A tilting camera head for a firefighting robot needs its main shell. Origin: the tilt axis at the head's middle; u runs along that axis, v up, with the view level and forward.

- Zoom camera: lens 40, body 50 × 50 × 82 long, at v 26; M3 at u ±29. Thermal camera: lens 24, body 30 × 30 × 42, at v −30; M3 at u ±20. Both sit behind the front wall, and their lenses reach 7 into it.
- A lamp and window block, 20 thick and 132 high, lies flat on the front. M3 screws at (±50, ±57), (±16, 53), (±29, 12), (±10, −6) and (±14, −50). Lamp leads enter at (±39, ±45).
- Flat lids close both ends; one carries the whole head.
- The head tilts from −45° to 90° above a surface 109 below the axis.
- The drive's face is at u 81.
- IP67, spray, heat. 60 a year.

A head that tilts close above a surface should be round about its tilt axis. I turn the shell from 6061-T6 bar, 166 across and 126 long, then face a flat on it 44 ahead of the axis for the lamp block. The block's corners swing at about √(64² + 66²) = 92, inside the 109 available.

The inside is milled from both open ends and follows the outside with an 8 mm wall. That thickness takes the lids' M3 threads at mid-wall, eight at each end and 7 deep, and lets the lenses sit 7 into the front. The flat's inner face is at 36, so the 82 mm zoom camera ends 46 behind the axis. Its upper rear corners, 51 up, lie at √(46² + 51²) = 69, within the 75 inner radius. The cameras go in from the ends, held 7 back until the lenses meet their openings; those corners then pass at √(53² + 51²) = 74.

The front has openings of 42 and 26 for the lenses, countersunk holes for the camera screws, tapped holes for the block and 4.5 holes for the lamp leads. The block's twelve threads and the four lead holes run right through the wall, so the shell is not watertight by itself. For IP67 I put the block's screws in with thread sealant, pot the lead holes round the leads before the lids close the ends, and bed the block and both lids in flange sealant. The bed under the block also keeps water from the lens openings and the camera screws. Whoever takes the block or a lid off has to seal it anew. Eleven shallow grooves run round the outside.

CAD program (CadQuery, mm):

```python
"""Camera drum."""

from math import cos, radians, sin, sqrt, tan
import cadquery as cq

DRUM_R = 83
DRUM_L = 126
DRUM_FLAT = 44
DRUM_WALL = 8
DRUM_GROOVES = 11
DRUM_SCREWS = [(79 * cos(radians(a)), 79 * sin(radians(a))) for a in (0, 45, 90, 270, 315)] + [(4 - DRUM_FLAT, y) for y in (-62, 0, 62)]
FACE_LAMPS = [(x * 39, y * 45) for x in (-1, 1) for y in (-1, 1)]
FACE_LENSES = ((26, 46), (-30, 30))
FACE_SCREWS = [(x * a, b) for x in (-1, 1) for a, b in ((50, 57), (50, -57), (16, 53), (29, 12), (10, -6), (14, -50))]
TURRET_CAMERA_SCREWS = [(x * 29, 26) for x in (-1, 1)] + [(x * 20, -30) for x in (-1, 1)]
PITCH = {3: 0.5, 4: 0.7, 5: 0.8, 6: 1, 8: 1.25, 10: 1.5, 12: 1.75, 16: 2}
CLEAR = {3: 3.4, 4: 4.5, 5: 5.5, 6: 6.6, 8: 9, 10: 11, 12: 13.5, 16: 17.5}
PX = (1, 0, 0)
NX = (-1, 0, 0)
PZ = (0, 0, 1)
NZ = (0, 0, -1)


def tapped(m, depth):
    """A blind thread, with the tap drill's hole and point under it."""
    pitch = PITCH[m]
    core, floor = round(m - pitch + 0.001, 1) / 2, depth + 2 * pitch
    return (
        cq.Workplane("XZ")
        .polyline([(0, 0), (m / 2, 0), (m / 2, -depth), (core, -depth), (core, -floor), (0, -floor - core / tan(radians(59)))])
        .close()
        .revolve(360, (0, 0, 0), (0, 1, 0))
        .val()
    )


def drum_body(inset):
    """The camera head seen along its axis; it looks along -x."""
    r, x = DRUM_R - inset, inset - DRUM_FLAT
    y = sqrt(r**2 - x**2)
    return (
        cq.Workplane("XY")
        .workplane(offset=-DRUM_L / 2)
        .moveTo(x, -y)
        .threePointArc((r, 0), (x, y))
        .close()
        .extrude(DRUM_L)
    )


FACE = cq.Plane((-DRUM_FLAT, 0, 0), PZ, NX)  # on the drum's flat: y up, z along the view

grooves = (
    cq.Workplane("XZ")
    .pushPoints([(DRUM_R, 10 * (k - DRUM_GROOVES // 2)) for k in range(DRUM_GROOVES)])
    .rect(2, 2)
    .revolve(360, (0, 0, 0), (0, 1, 0))
)

drum = drum_body(0).cut(drum_body(DRUM_WALL).edges("|Z").fillet(9.5)).cut(grooves)

screw = tapped(3, 7)
for z, way in ((DRUM_L / 2, PZ), (-DRUM_L / 2, NZ)):
    drum = (
        drum.copyWorkplane(cq.Workplane(cq.Plane((0, 0, z), PX, way)))
        .pushPoints(DRUM_SCREWS)
        .cutEach(lambda loc: screw.moved(loc), True)
    )

drum = drum.copyWorkplane(cq.Workplane(FACE))
for y, d in FACE_LENSES:
    drum = drum.pushPoints([(0, y)]).hole(d - 4, DRUM_WALL)

result = (
    drum.pushPoints(FACE_LAMPS)
    .hole(CLEAR[4], DRUM_WALL)  # the lamps' leads, potted
    .pushPoints(FACE_SCREWS)
    .hole(3, DRUM_WALL + 3)  # M3 right through; the screws have thread sealant
    .pushPoints(TURRET_CAMERA_SCREWS)
    .cskHole(CLEAR[3], 2 * 1.12 * 3, 90, DRUM_WALL)  # for screws to ISO 10642
)
```
